Design the frame round the top of a drone's hull. It carries accessory rails and the deck. Origin at the hull's centre, frame's mid-height; y forward, mm.
- Hull lid, 162×292, stands inside.
- Hull posts end at z=-12: M3 from below at (±86; -130/-20/130), slotted 0.8 along y at the end posts; 3.6 pin holes at (±86, -13).
- Side rails, 316 long, seats x=±90: 3.6 pin holes at y=-97/-12/73, 2.9 screws at y=-137/-57/33/113; the outermost pin and screw holes are slotted 0.8 along y.
- Stern rail, 150 long, seat y=-184: pin holes x=±25, screws x=±10/±50.
- Two bow rails, 22 long, seat y=158: pin holes x=±61, screws x=±56/±66. Keep 100 open between them for a finger.
- Deck: the bow bar, 163 long, underside z=-3, has end tongues 3 long, 3.5×3, centred at y=125.75; it drops in, then slides 5 forward. The stern bar's ears lie at z=6 on M3 studs at (±86, -130).

The bow bar may pull up with 40 N. 20 a year, under water.

It is a ring, open for 100 mm at the bow, with feet, pins and hidden slots, wanted 20 times a year, so I print it in PA12. That is about as dense as water, so the frame hardly changes the drone's trim.

The ring is 12 mm high. Its opening is 164 mm wide, 1 mm clear of the lid on each side, which leaves 8 mm of material behind each side rail. The side and bow rails sit in recesses. Those at the sides have 0.6 mm to spare at each end, since long prints vary in length. Feet 6 mm high reach down to the hull's posts and hold the inserts, and two pins beside the middle posts locate the frame.

The bow bar needs no screws here. Its tongues drop through open slots and slide forward under 5.7 mm of solid frame. Each engages by 2.5 mm, so 40 N over two tongues is 40 / (2 x 2.5 x 3.5) = 2.3 MPa. At the stern the bar's ears are clamped on the two studs, which keeps the deck from sliding back.

The model, in build123d:

```python
"""Upper frame."""

from build123d import *

UP, DOWN = (Align.CENTER, Align.CENTER, Align.MIN), (Align.CENTER, Align.CENTER, Align.MAX)
SIDES = (1, -1)
M3_INSERT = 4
SLOT_TRAVEL = 0.8
PILOT_29 = 2.3
FIT, SLIDE = 0.2, 0.3  # play a side between printed pieces: to push together, to slide
LEAD_IN = 0.4
PIN_D = 3
PIN_L = 2.5
FLIP = Rot(180, 0, 0)
HIGH_Z = 108
SEAM_Z = 96
LID_T = 9
POST_X = 86
POST_W = 10
BAR_PITCH = 130
MID_POST_Y, PIN_STEP = -20, 7  # a pin beside each middle post
POSTS = [(s * POST_X, y) for s in SIDES for y in (-BAR_PITCH, MID_POST_Y, BAR_PITCH)]  # the hull's posts
FRAME_PINS = [(s * POST_X, MID_POST_Y + PIN_STEP) for s in SIDES]
FRAME_W, FRAME_H, FRAME_R, FRAME_STERN, FRAME_BOW = 194, 12, 18, -184, 162
OPEN_W, OPEN_R, OPEN_STERN, OPEN_BOW = 164, 5, -172, 150
SIDE_SEAT, BOW_SEAT, BOW_GAP = 90, 158, 100
SIDE_RAIL_L = 316
SIDE_RAIL_Y = -12
STUB_L = 22
STUB_X = (BOW_GAP + STUB_L) / 2
SIDE_SCREWS, END_SCREWS, STUB_SCREWS = (-125, -45, 45, 125), (-50, -10, 10, 50), (-5, 5)  # along each rail, from its middle
SIDE_PINS, END_PINS, STUB_PINS = (-85, 0, 85), (-25, 25), (0,)
EDGE_H = 14
BAR_L = 163
BAR_W = 12
TONGUE_L, TONGUE_W, TONGUE_T, DECK_SLIDE = 3, 3.5, 3, 5  # the bow crossbar locks into the frame
BAR_Z = SEAM_Z + LID_T


def facing(at, way, x_dir):
    return Plane(at, x_dir=x_dir, z_dir=way).location


def led_hole(d, depth):
    """Cuts a hole with a lead-in, down from each of the current locations."""
    Cylinder(d / 2, depth, align=DOWN, mode=Mode.SUBTRACT)
    Cone(d / 2, d / 2 + LEAD_IN, LEAD_IN, align=DOWN, mode=Mode.SUBTRACT)


def locating_pin(d=PIN_D):
    """Adds a pin with a chamfered tip, up from each of the current locations."""
    Cylinder(d / 2, PIN_L - LEAD_IN, align=UP)
    with Locations((0, 0, PIN_L)):
        Cone(d / 2, d / 2 - LEAD_IN, LEAD_IN, align=DOWN)


def side_seat(s, z):
    return facing((s * SIDE_SEAT, SIDE_RAIL_Y, z), (s, 0, 0), (0, 1, 0))


def stern_seat(z):
    return facing((0, FRAME_STERN, z), (0, -1, 0), (1, 0, 0))


def bow_seat(x, z):
    return facing((x, BOW_SEAT, z), (0, 1, 0), (1, 0, 0))


def rail_screws(z, bow):
    """Where a frame's rail screws enter it."""
    return [side_seat(s, z) * Pos(x, 0) for s in SIDES for x in SIDE_SCREWS] + [stern_seat(z) * Pos(x, 0) for x in END_SCREWS] + [bow_seat(x, z) for x in bow]


def rail_pins(bow):
    """Where a frame has the pins that locate its rails."""
    return [side_seat(s, 0) * Pos(x, 0) for s in SIDES for x in SIDE_PINS] + [stern_seat(0) * Pos(x, 0) for x in END_PINS] + [bow_seat(x, 0) for x in bow]


STUB_PLACES = [s * STUB_X + x for s in SIDES for x in STUB_SCREWS]


def frame_outline(bow_recess):
    with BuildSketch() as outline:
        with Locations((0, (FRAME_BOW + FRAME_STERN) / 2)):
            RectangleRounded(FRAME_W, FRAME_BOW - FRAME_STERN, FRAME_R)
        with Locations((0, (OPEN_BOW + OPEN_STERN) / 2)):
            RectangleRounded(OPEN_W, OPEN_BOW - OPEN_STERN, OPEN_R, mode=Mode.SUBTRACT)
        with Locations(*[(s * (SIDE_SEAT + EDGE_H / 2), SIDE_RAIL_Y) for s in SIDES]):  # recesses for the rails
            Rectangle(EDGE_H, SIDE_RAIL_L + 2 * FIT + SLOT_TRAVEL, mode=Mode.SUBTRACT)
        with Locations((0, BOW_SEAT + EDGE_H / 2)):
            Rectangle(bow_recess + 3 * FIT, EDGE_H, mode=Mode.SUBTRACT)
    return outline.sketch


foot, slot_floor, tongue_y = SEAM_Z - HIGH_Z, BAR_Z - HIGH_Z - SLIDE, BAR_PITCH - BAR_W / 2 + TONGUE_W / 2
with BuildPart() as frame:
    extrude(frame_outline(BOW_GAP + 2 * STUB_L), amount=FRAME_H / 2, both=True)
    with Locations((0, BOW_SEAT)):  # open at the bow
        Box(BOW_GAP, 30, FRAME_H, mode=Mode.SUBTRACT)
    with Locations(*[(x, y, foot) for x, y in POSTS]):  # feet on the hull's posts
        Box(SIDE_SEAT - OPEN_W / 2, POST_W, -foot - FRAME_H / 2, align=UP)
    with Locations(*[(x, y, foot) for x, y in FRAME_PINS]):
        Box(SIDE_SEAT - OPEN_W / 2, POST_W - 2, -foot - FRAME_H / 2, align=UP)
    with Locations(*rail_pins([s * STUB_X + x for s in SIDES for x in STUB_PINS]), *[Pos(x, y, foot) * FLIP for x, y in FRAME_PINS]):
        locating_pin()
    with Locations(*[Pos(x, y, foot) * FLIP for x, y in POSTS]):
        led_hole(M3_INSERT, 8.3)
    with Locations(*[(s * POST_X, -BAR_PITCH, FRAME_H / 2) for s in SIDES]):
        led_hole(M3_INSERT, 7.5)
    with Locations((0, tongue_y - DECK_SLIDE, slot_floor)):  # bayonet for the bow crossbar: down, then forward
        Box(BAR_L + 2 * (TONGUE_L + SLIDE), TONGUE_W + 1.5, FRAME_H, align=UP, mode=Mode.SUBTRACT)
    with Locations((0, tongue_y - DECK_SLIDE / 2, slot_floor)):
        Box(BAR_L + 2 * (TONGUE_L + SLIDE), TONGUE_W + DECK_SLIDE + 2 * SLIDE, TONGUE_T + 2 * SLIDE, align=UP, mode=Mode.SUBTRACT)
    with Locations(*rail_screws(0, STUB_PLACES)):
        Cylinder(PILOT_29 / 2, 6.8, align=DOWN, mode=Mode.SUBTRACT)

result = frame.part
```
